An office chair on a gas column would swivel when it is used on a driven base. A pin that projects sideways from its left arm prevents this by running in an upright slot in a fixed post.

- Arm: a 12.7 mm aluminium bar with a 4.5 mm hole, and an M4 thread in the bar behind it.
- Post: 15.9 mm thick, with its slot 8.2 mm wide. The slot leaves the chair free to sink by 12 mm.
- The gap between arm and post is 7 mm, but can be anything from 0 to 14 mm, depending on how the chair seats.
- At least 20 mm is free beyond the post.
- A rider who twists in the seat puts about 100 N on the pin, across the slot.
- Little rattle; dry, indoors. One a year.

I make the pin a plain turned sleeve of 6061-T6, clamped to the arm by a long M4 screw through its 4.2 mm bore. Its outside is 8 mm, so it has 0.2 mm of play in the slot: free to slide, with little rattle. An M4 cap screw's head is 7 mm wide and passes through the slot with the pin.

The varying gap sets the length of 25 mm. With the arm 14 mm off, 11 mm of the pin still lie in the post; with the arm touching, the pin stands out 9 mm beyond it, and 13 mm with the screw's 4 mm head, within the free space.

At the widest gap the 100 N act about 19.5 mm from the arm. That is 2 N m on a hollow section of 46 mm³, or about 42 MPa.

CAD program (FreeCAD, mm):

```python
"""Tie pin."""

import FreeCAD as App
import Part
from FreeCAD import Vector

SLEEVE_D = 8
TIE_PIN_L = 25
UP = Vector(0, 0, 1)


def drill(shape, points, way, d, depth):
    return shape.cut([Part.makeCylinder(d / 2, depth, p, way) for p in points])


bore = 4.2
outside = SLEEVE_D
length = TIE_PIN_L

ring = Part.makeCylinder(outside / 2, length)
ring = drill(ring, [Vector(0, 0, 0)], UP, bore, length)

result = ring
Part.show(result)
```
